This part holds a frameless motor's stator, the rotor's rear bearing and a brake in line inside a robot joint, where the air gap is only 0.6 mm. It stands on the housing's web at z = 0, in a recess 125 mm across and 3 deep, over five M4 threads at 60° steps from 60° to 300° on a 58 mm radius, and must hold down the 92 mm lip of a bearing plate that lies flush with the web. The stator, 85 mm across, lies from z = 7.5 to 33.5, with windings 80.6 across reaching 5.5 past each end; the bearing, 37 mm across, lies from z = 41 to 48 with a 0.3 shim above, the brake sits at z = 50 on three M3 screws on a 66 mm circle, and the phase leads, 3.8 mm together, leave sideways at 270°; torque is 3 N m, the motor's heat must get out, and 180 are made a year.

With 0.6 of air gap, the stator, bearing and housing must share one axis. So the pilot, stator seat and bearing seat are turned in one set-up, from one end, out of a solid blank. Aluminium 6061 carries the heat to the housing.

The flange is 124.96 across and 4 thick. It centres in the recess, and its inner face traps the bearing plate's lip, which then needs no screws.

The stator is bonded in a bore of 85.08, entered from the open end until it meets a shoulder at z = 33.5. Beyond that the bore is 82, which clears the windings. The wall round the stator is about 4.

A 9 mm end wall holds the bearing in a 37 mm seat, with room for the shim and a 33 mm opening behind it. The same wall gives the brake's M3 screws their threads. A 6 mm hole beside the windings lets the leads out.

The model, in CadQuery:

```python
"""Arm motor casing, drawn in the joint's frame: the web that it stands on lies at z = -6, so each height here is 6 less than its height above the web."""

import math
import cadquery as cq

CLEARANCE = {3: 3.4, 4: 4.5, 5: 5.5, 6: 6.6, 8: 9, 10: 11}  # ISO 273, medium
SLIP = 0.04  # play of a pilot, off the shaft
GLUE = 0.08  # play of a bonded seat
SHIM = 0.3  # picked from 0.1 to 0.5 to leave the rotor 0.05 of end play; drawn without that play
STANDOFF_ANGLES, CASING_SCREW_ANGLES = (60, 180, 300), (120, 240)

# frameless motor, 85 x 26, on bearings 6805
stator_d, stack, winding, stator_rim = 85, 26, 5.5, 2.2
ball_d, ball_w, ball_stop = 37, 7, 33
casing_d, casing_flange, casing_t, lead_hole = 93, 125, 4, 6
# brake, board and cap fixings
brake_pcd, brake_m = 66, 3
post_m, post_r = 4, 58

# heights along the axis, from the output to the cap
floor = -6
back = floor + casing_t
stator = floor + 2 + winding
stack_top = stator + stack
rear_ball = stack_top + winding + 2
stop = rear_ball + ball_w + SHIM
brake = rear_ball + ball_w + 2
lead_z = (stack_top + rear_ball) / 2

flange, seat, room = (casing_flange - SLIP) / 2, (stator_d + GLUE) / 2, stator_d / 2 - stator_rim + 0.7


def at_angles(angles, r):
    return [(r * math.cos(math.radians(a)), r * math.sin(math.radians(a))) for a in angles]


# square outside corners are chamfered, these inside ones stay sharp
inside_corners = [(casing_d / 2, back), (ball_d / 2, stop), (room, rear_ball), (seat, stack_top)]


def is_outside(edge):
    return all(math.hypot(edge.radius() - r, edge.Center().z - z) > 0.01 for r, z in inside_corners)


result = (
    cq.Workplane("XZ")
    .polyline([
        (seat, floor), (flange, floor), (flange, back), (casing_d / 2, back), (casing_d / 2, brake), (ball_stop / 2, brake), (ball_stop / 2, stop),
        (ball_d / 2, stop), (ball_d / 2, rear_ball), (room, rear_ball), (room, stack_top), (seat, stack_top)])
    .close()
    .revolve(360, (0, 0), (0, 1))
    .edges("%CIRCLE")
    .filter(is_outside)
    .chamfer(0.4)
    # standoffs and casing screws
    .copyWorkplane(cq.Workplane("XY", origin=(0, 0, back)))
    .pushPoints(at_angles(STANDOFF_ANGLES + CASING_SCREW_ANGLES, post_r))
    .hole(CLEARANCE[post_m])
    # brake screws
    .copyWorkplane(cq.Workplane("XY", origin=(0, 0, brake)))
    .pushPoints(at_angles((90, 210, 330), brake_pcd / 2))
    .hole(brake_m)
    # motor leads
    .copyWorkplane(cq.Workplane("XZ", origin=(0, -casing_d / 2, lead_z)))
    .hole(lead_hole, casing_d / 2 - room + 1)
)
```
